This is the left end plate of the hood that covers the upper turret's slides on a lathe. Zero is the spindle line, with u up the 45° slope and w square off it.

The plate closes a folded hood. The hood's outer faces run through u/w 185/−230, 185/262, 768/262, 780/270, 822/270 and 966/150. At the back a way cover runs from 912/−230 to 975/150; stay 5 mm clear of it.

The turret's neck passes through the plate. It sweeps u 240 to 655 and w −198 to 141, plus 2 mm of overtravel at each end. Slats behind the plate shut the opening from u = 203 upward, and a shutter on the turret slides past 1 mm outside. The shutter covers w −311 to 145 when the neck is at its lowest, and −201 to 255 when it is at its highest. A skirt on the saddle stands against the plate's inner face, up to w = −213. The hood is lowered over the fitted turret, square to the slope. Expect coolant and hot chips all day. We build 40 a year.

The plate has to close the hood's end and still let a moving neck through. It is flat, so it is laser-cut from 2 mm stainless 304, which stands the coolant without paint.

The outline follows the hood's outer faces, so the two can be welded along a flush edge. The back edge runs from 903/−230 to 966/150, about 8.5 mm short of the way cover.

The opening spans u 203 to 660 and reaches up to w = 146. That leaves 5 mm beyond the neck at the top and at the uphill end, and still 3 mm at full overtravel. At the downhill end it stops where the slats begin, which leaves a leg 18 mm wide.

The opening is cut right through the lower edge. With a closed edge the hood could not come down over a turret that is already in place. The skirt closes the foot of the opening, but not far enough. With the neck at its highest, the shutter ends at w = −201 and the skirt at −213, which leaves a slot 12 mm high for coolant and chips. With the neck at its lowest, the shutter ends 1 mm short of the opening's top edge. The shutter's designer is therefore asked to make it 15 mm longer at its lower edge and 5 mm at its upper one, before the hood is made. It then ends at w = −216 with the neck at its highest and at 150 with the neck at its lowest. So it laps the skirt by 3 mm and the opening's top edge by 4 mm, and still by 1 mm and 2 mm at full overtravel. The plate needs no other opening for it.

The model, in build123d:

```python
"""Upper hood face."""

from build123d import *

TURRET_U = 495
Y_RANGE = (-45, 65)
SHEET = 2
TURRET_FOOT = 160
NECK_Y = (-76, 153)
UPPER_HOOD = [(185, -230), (185, 262), (768, 262), (780, 270), (822, 270), (966, 150)]
SLATS_U = (187, 448)
ORIGIN = Location()
CUT = Mode.SUBTRACT
PITCH = {4: 0.7, 5: 0.8, 6: 1, 8: 1.25, 10: 1.5, 12: 1.75, 16: 2}
COUNTERBORE = {4: 8, 5: 10, 6: 11, 8: 15, 10: 18, 12: 20, 16: 26}


def section_plane(axis, span):
    """The plane at the start of a span. Its coordinates are (y, z) across X, (x, z) across Y and (x, y) across Z."""
    return {"X": Plane.YZ.offset(min(span)), "Y": Plane.XZ.offset(-max(span)), "Z": Plane.XY.offset(min(span))}[axis]


def pull(sketch, axis, span, mode=Mode.ADD, at=ORIGIN):
    """Extrudes a sketch over a span of an axis."""
    plane = Plane(at * section_plane(axis, span).location)
    extrude(plane * sketch, abs(span[1] - span[0]), dir=plane.z_dir, mode=mode)


def outline(corners, radius=0):
    """A polygon with rounded corners; a corner's third value is its own radius."""
    with BuildSketch() as section:
        Polygon(*[c[:2] for c in corners], align=None)
        radii = [c[2] if len(c) > 2 else radius for c in corners]
        for r in sorted(set(radii) - {0}):
            fillet([section.vertices().sort_by_distance((*c[:2], 0))[0] for c, own in zip(corners, radii) if own == r], r)
    return section.sketch


def prism(corners, axis, span, mode=Mode.ADD, radius=0, at=ORIGIN):
    pull(outline(corners, radius), axis, span, mode, at)


def oblong(a, b):
    return [(a[0], b[0]), (a[1], b[0]), (a[1], b[1]), (a[0], b[1])]


def turned(profile, mode=Mode.ADD, at=ORIGIN):
    """Revolves (diameter, z) corners about z."""
    with BuildPart(mode=Mode.PRIVATE) as body:
        revolve(Plane.XZ * outline([(d / 2, *rest) for d, *rest in profile]), Axis.Z)
    add([place * body.part for place in (at if isinstance(at, (list, tuple)) else [at])], mode=mode)


def stepped(start, *steps, mode=Mode.ADD, at=ORIGIN):
    """A shaft or bore from z = start, in steps of (diameter, z at its end)."""
    profile = [(0, start)]
    for d, z in steps:
        profile += [(d, profile[-1][1]), (d, z)]
    turned([*profile, (0, profile[-1][1])], mode, at)


def inset(line, by):
    """The parallel of an open line, to its right."""
    normals = [Vector(b[1] - a[1], a[0] - b[0]).normalized() for a, b in zip(line, line[1:])]
    shifts = [(m + n) * (by / (1 + m.dot(n))) for m, n in zip([normals[0], *normals], [*normals, normals[-1]])]
    return [(p[0] + s.X, p[1] + s.Y) for p, s in zip(line, shifts)]


def bent(line, by, radius):
    """That parallel with its corner radii, where those of the line are radius[0] at left turns and radius[1] at right turns."""
    left = [(b[0] - a[0]) * (c[1] - b[1]) > (b[1] - a[1]) * (c[0] - b[0]) for a, b, c in zip(line, line[1:], line[2:])]
    return [(*p, r) for p, r in zip(inset(line, by), [0, *[radius[0] + by if turn else radius[1] - by for turn in left], 0])]


def drill(*patterns, mode=CUT):
    """Clearance holes, counterbored where the heads are sunk."""
    for s in patterns:
        stepped(-s.grip, (s.clearance, 0), *([(COUNTERBORE[s.d], s.sunk)] if s.sunk else []), mode=mode, at=s.places)


def tap(*patterns, mode=CUT):
    """Tapped holes: the thread runs two pitches past the screw, and the drill two more."""
    for s in patterns:
        core, end = s.d - PITCH[s.d], -s.length - 2 * PITCH[s.d]
        floor = end - 2 * PITCH[s.d]
        turned([(0, 1 - s.grip), (s.d, 1 - s.grip), (s.d, end), (core, end), (core, floor), (0, floor - 0.3 * core)], mode, s.places)


def flat(corners, axis, span, *drilled, radius=0, tapped=()):
    with BuildPart() as piece:
        prism(corners, axis, span, radius=radius)
        drill(*drilled)
        tap(*tapped)
    return piece.part


def make_upper_hood_end():
    return flat([*bent(UPPER_HOOD, 0, (SHEET, 2 * SHEET)), (903, UPPER_HOOD[0][1])], "X", (0, SHEET))


with BuildPart() as face:
    add(make_upper_hood_end())
    prism(oblong((SLATS_U[0] + 16, TURRET_U + TURRET_FOOT + 5), (-260, Y_RANGE[1] - NECK_Y[0] + 5)), "X", (0, SHEET), CUT, 4)

result = face.part
```
